- In a six-station indexing table, carries, turns and locks the tooling plate.
- Zero: bearing axis, top of inner ring; mm, up positive, angles anticlockwise from right.
- Inner ring 40 × 44 × 7, clamped by an M40 × 0.75 nut, 3 high, below.
- Fixed carrier: top +1.2, rim bore 70.6; its M3 screws (heads 5.5) follow the spindle, under four stations.
- Plate: underside +5.8, top +10, bore 49; radius 29: six M4 screws from 45°, 4 mm dowel at 75°.
- Tooling: 17 mm spigot; 4 mm tips reach +3 at radius 29, 15/135/195/255/315°.
- Lock bolt: 5.992, radius 30, 270°; shank to +2.8, tip +3.9, drops 3. Seats may add ±0.008 on a 120 circle.
- Clutch ring: 29 outside, 17 hexagon, corner at 0°, sliding between −16.7 and −9.1.
- Plain bushes, bore 15, −34 to −17; the upper's pinion may lift 0.3.
- 50 Nm locked, 3.5 kN down, 3.1 kN sideways, 73 Nm tilt; grease, some dust; 400 yearly.

Locked, one seat takes 50 / 0.030 = 1,667 N over 1.1 mm of the bolt's shank: 1,667 / (5.992 × 1.1) = 253 MPa. The seats need a hard skin, so I take 31CrMoV9, turned, milled, nitrided, ground and blackened.

- **Seats:** six 6 mm holes right through the 4.3 mm disc, so a grinding wheel can pass and the 5.5 mm screw heads drop through. Errors at radius 30 double on the 120 mm circle, so position is held within a 0.008 mm zone.
- **Disc:** 70 mm across, 0.3 mm clear of the carrier below and around. Pockets 3 mm deep clear the tooling's tips by 0.2 mm.
- **Bearing:** the 44 mm shoulder matches the inner ring.
- **Hub:** 48.98 mm centres the plate; a 17 H7 bore centres the tooling. It also has two 4 mm holes and a 10 mm passage.
- **Clutch:** the 16.97 mm hexagon has a cone to enter the ring. It ends 0.3 mm above the pinion's bush, limiting its lift. A 32 mm recess takes the raised ring.

CAD program (build123d, mm):

```python
"""Spindle, upright; the top of the inner ring, zero in the brief, is at z = 35 here."""

from math import cos, radians, sin, tan
from build123d import *

BODY = 80
GEAR_FLOOR = 9
STATIONS = 6
STEP = 360 / STATIONS
PINION_Z, PINION_W = GEAR_FLOOR + 1, 8
JOURNAL = 15
JOURNAL_PLAY = 0.04
BEARING_ID = 40
BEARING_W = 7
BEARING_Z = 28
INNER_RING_OD = 44
BEARING_TOP = BEARING_Z + BEARING_W
PIN_FIT = 0.02  # a dowel is so much tight in one piece, and free in the other
SLIP = 0.02  # play of the ground spigots
NUT_H = 3
NUT_Z = BEARING_Z - NUT_H
HUB_D, HUB_TOP = 49, 44.4
PLATE_R, PLATE_TURN = 29, 45  # circle of the plate's holes, and the angle of the first screw
PLATE_SCREWS = [PLATE_TURN + 60 * k for k in range(6)]
TOOL_TAPS = [PLATE_TURN + a for a in (-30, 90, 150, 270)]  # M4, for the tooling
TOOL_DOWEL = PLATE_TURN + 210
TOOL_RELIEF = (4.5, 3)  # in the index disc, for the tips of the tooling's screws and dowel
PLATE_PIN_AT, PLATE_PIN = PLATE_TURN + 30, 4
HUB_HOLES, HUB_R, HUB_HOLE, HUB_CHAMFER = [PLATE_TURN - 60, PLATE_TURN + 120], 15, (4, 5), 0.4
MOUTH, MOUTH_CHAMFER, PASSAGE = (17, 7), 1, 10  # H7, centres the tooling
FLANGE_D, FLANGE_Z, FLANGE_TOP = 70, 36.5, 40.8  # the index disc
HEX_AF, HEX_Z, HEX_TOP, CLUTCH_ROOM, SPINDLE_Z = 17, PINION_Z + PINION_W + 0.3, 26.2, 32, 1
HEX_BLANK, HEX_END, HEX_LEAD = 20, 16.6, 1  # cones on hexagon and clutch ring lead them together
RELIEF_W, RELIEF_H, RELIEF_Z = 1, 0.6, BEARING_Z - 0.2
LOCK_R = 30
LOCK_AT = 270
SEATS = [LOCK_AT + STEP * k for k in range(STATIONS)]
LOCK_D = 6
SEAT_CHAMFER = 0.2
HEX_PLAY = 0.03
BOTTOM = Plane((0, 0, 0), x_dir=(1, 0, 0), z_dir=(0, 0, -1))
BELOW = (Align.CENTER, Align.CENTER, Align.MAX)


def level(z):
    return Plane.XY.offset(z)


def around(radius, angles):
    return [(radius * cos(radians(a)), radius * sin(radians(a))) for a in angles]


def holes(face, places, *steps, mouth=0, angle=45):
    """Stepped holes into a face, with a chamfer at the mouth."""
    with Locations(face), Locations(*places):
        for d, depth in steps:
            Cylinder(d / 2, depth, align=BELOW, mode=Mode.SUBTRACT)
        if mouth:
            Cone(steps[0][0] / 2, steps[0][0] / 2 + mouth, mouth / tan(radians(angle)), align=BELOW, mode=Mode.SUBTRACT)


def turned(*corners, mode=Mode.ADD):
    """Revolves an outline of (diameter, z) corners about z; a third number chamfers that corner."""
    with BuildSketch(Plane.XZ) as section:
        Polygon(*[(d / 2, z) for d, z, *_ in corners], align=None)
        for d, z, *size in corners:
            if size:
                chamfer(section.vertices().sort_by_distance((d / 2, z, 0))[0], size[0])
    revolve(section.sketch, Axis.Z, mode=mode)


def groove(root, z, width):
    """An outside groove from z upward."""
    turned((root, z), (BODY, z), (BODY, z + width), (root, z + width), mode=Mode.SUBTRACT)


with BuildPart() as spindle:
    floor = HUB_TOP - MOUTH[1]
    turned((PASSAGE, SPINDLE_Z), (JOURNAL - JOURNAL_PLAY, SPINDLE_Z, 0.5), (JOURNAL - JOURNAL_PLAY, HEX_TOP),
           (CLUTCH_ROOM, HEX_TOP), (CLUTCH_ROOM, NUT_Z), (BEARING_ID, NUT_Z, 0.5),
           (BEARING_ID, BEARING_TOP), (INNER_RING_OD, BEARING_TOP), (INNER_RING_OD, FLANGE_Z), (FLANGE_D, FLANGE_Z),
           (FLANGE_D, FLANGE_TOP), (HUB_D - SLIP, FLANGE_TOP), (HUB_D - SLIP, HUB_TOP),
           (MOUTH[0], HUB_TOP, MOUTH_CHAMFER), (MOUTH[0], floor), (PASSAGE, floor))
    groove(BEARING_ID - 2 * RELIEF_H, RELIEF_Z, RELIEF_W)
    with BuildSketch(level(HEX_Z)):  # the clutch ring slides on it
        RegularPolygon((HEX_AF - HEX_PLAY) / 2, 6, major_radius=False)
        Circle(PASSAGE / 2, mode=Mode.SUBTRACT)
    extrude(amount=HEX_TOP - HEX_Z)
    turned((HEX_END, HEX_Z), (HEX_BLANK, HEX_Z), (HEX_BLANK, HEX_Z + HEX_LEAD), mode=Mode.SUBTRACT)
    holes(level(HUB_TOP), around(HUB_R, HUB_HOLES), HUB_HOLE, mouth=HUB_CHAMFER)
    flange, thick = level(FLANGE_TOP), FLANGE_TOP - FLANGE_Z
    holes(flange, around(PLATE_R, PLATE_SCREWS), (4, thick))
    holes(flange, around(PLATE_R, [PLATE_PIN_AT]), (PLATE_PIN - PIN_FIT, thick))
    holes(flange, around(PLATE_R, [*TOOL_TAPS, TOOL_DOWEL]), TOOL_RELIEF)
    holes(BOTTOM.offset(-FLANGE_Z), around(LOCK_R, SEATS), (LOCK_D, thick), mouth=SEAT_CHAMFER)  # the carrier's screws go in through these

result = spindle.part
```
